Design the gear that carries the drive from a motor gear to the next gear in the wheel drive of a pool robot. It runs in open, gritty pool water without grease.

- Driving gear: 19 teeth, acetal, 43 mm away. Driven gear: 28 teeth, acetal, 52 mm away on the opposite side. Both are module 2, 20° pressure angle, with teeth 9 mm wide.
- It turns on a fixed ASA post of 14 mm with 0.6° of taper, narrower at the outer end.
- Along the post there are 21.9 mm between the inner stop and the cover. The teeth of the neighbours start 9.9 mm from the inner stop.
- The driving gear turns at 220 rpm in either direction, with 0.2 N m and peaks of 0.4 N m.
- Backlash in each mesh: about 0.3 mm.
- 120,000 a year.

The two centre distances leave one choice of tooth number: 43 mm at module 2 means 43 teeth in all, so this gear has 24, and 24 + 28 gives the 52 mm as well.

Both neighbours are acetal, and acetal running on itself wears and squeaks. I mould this gear in glass-filled PBT, so that each mesh pairs unlike plastics. The glass may wear the post, but the load is small. At the peak a tooth carries 0.4 / 0.019 = 21 N, and the post twice that, 42 N over 14 x 21 mm, or 0.14 MPa.

The hub is 21.2 mm long and uses nearly all the room, which keeps the gear from tilting on 0.2 mm of play a side. The bore tapers with the post.

A rim 2 mm thick under the teeth and a 2.5 mm web in mid-width keep the sections even, so that the gear shrinks round. At the inner end each tooth face is thinned by 0.075 mm, which gives this gear its half of the backlash. The teeth have 0.6° of draft, which takes another 0.09 mm off each face by the outer end.

The model, in CadQuery:

```python
"""Idler gear. z runs outward along the post; the inner stop is at z = 153.1."""

import math
import cadquery as cq

THIN_WALL = 2.5
LEAST_DRAFT = 0.6
RUN = 0.2
MODULE = 2
PRESSURE_ANGLE = 20
BACKLASH = 0.3
IDLER_TEETH = 24
GEAR_X = (163, 172)
GEAR_HUB_X = (153.4, 174.6)
GEAR_RIM = 2
POST_D = 14
GEAR_HUB_D = 19.4


def lean(height, draft=LEAST_DRAFT):
    return abs(height) * math.tan(math.radians(draft))


def polar(r, angle):
    return r * math.cos(math.radians(angle)), r * math.sin(math.radians(angle))


def turned(corners):
    """A profile of (r, z), turned about z."""
    return cq.Workplane("XZ").polyline(corners).close().revolve(360, (0, 0, 0), (0, 1, 0))


def teeth_outline(teeth, z, thin, tip=1, root=1.25):
    """Involute teeth at height z, one of them on +x; tip and root in modules; thin comes off every face."""
    pitch_r, alpha = MODULE * teeth / 2, math.radians(PRESSURE_ANGLE)
    base_r, tip_r, root_r = pitch_r * math.cos(alpha), pitch_r + MODULE * tip - thin, pitch_r - MODULE * root - thin
    width = MODULE * math.pi / 2 - 2 * thin / math.cos(alpha)

    def point(r, side, at):
        roll = math.acos(min(base_r / r, 1))
        return polar(r, at + side * math.degrees(width / (2 * pitch_r) + math.tan(alpha) - alpha - math.tan(roll) + roll))

    step, foot_r = 360 / teeth, max(base_r, root_r)
    middle_r = (2 * foot_r + tip_r) / 3
    outline = cq.Workplane("XY", origin=(0, 0, z)).moveTo(*point(foot_r, -1, 0))
    for k in range(teeth):
        at = k * step
        outline = (
            outline.threePointArc(point(middle_r, -1, at), point(tip_r, -1, at))
            .lineTo(*point(tip_r, 1, at))
            .threePointArc(point(middle_r, 1, at), point(foot_r, 1, at))
            .lineTo(*point(root_r, 1, at))
            .lineTo(*point(root_r, -1, at + step))
        )
        if k < teeth - 1:
            outline = outline.lineTo(*point(foot_r, -1, at + step))
    return outline.close().val()


def toothed(teeth, z0, z1, thin=BACKLASH / 4):
    """A gear's teeth, drafted from z0 toward z1."""
    outlines = [teeth_outline(teeth, z0, thin), teeth_outline(teeth, z1, thin + lean(z1 - z0))]
    return cq.Workplane(obj=cq.Solid.makeLoft(outlines, True))


def spur_wheel(teeth, hub_d):
    """Teeth on a rim, with the web in the middle."""
    inner, middle = MODULE * (teeth / 2 - 1.25) - GEAR_RIM, sum(GEAR_X) / 2
    wheel = toothed(teeth, *GEAR_X)
    for face, s in zip(GEAR_X, (-1, 1)):
        wheel = wheel.cut(turned([
            (hub_d / 2 - 1, face + s),
            (inner, face + s),
            (inner - 0.15, middle + s * THIN_WALL / 2),
            (hub_d / 2 - 1, middle + s * THIN_WALL / 2),
        ]))
    return wheel


def hub(d, z0, z1):
    """A hub that is drafted both ways from the gear's web."""
    middle = sum(GEAR_X) / 2
    return turned([(0, z0), (d / 2 - lean(middle - z0), z0), (d / 2, middle), (d / 2 - lean(z1 - middle), z1), (0, z1)])


def post_bore(end):
    z0, z1, r = GEAR_HUB_X[0] - 1, end + 1, POST_D / 2 + RUN
    return turned([(0, z0), (r, z0), (r - lean(z1 - z0), z1), (0, z1)])


result = (
    spur_wheel(IDLER_TEETH, GEAR_HUB_D)
    .union(hub(GEAR_HUB_D, *GEAR_HUB_X))
    .cut(post_bore(GEAR_HUB_X[1]))
)
```
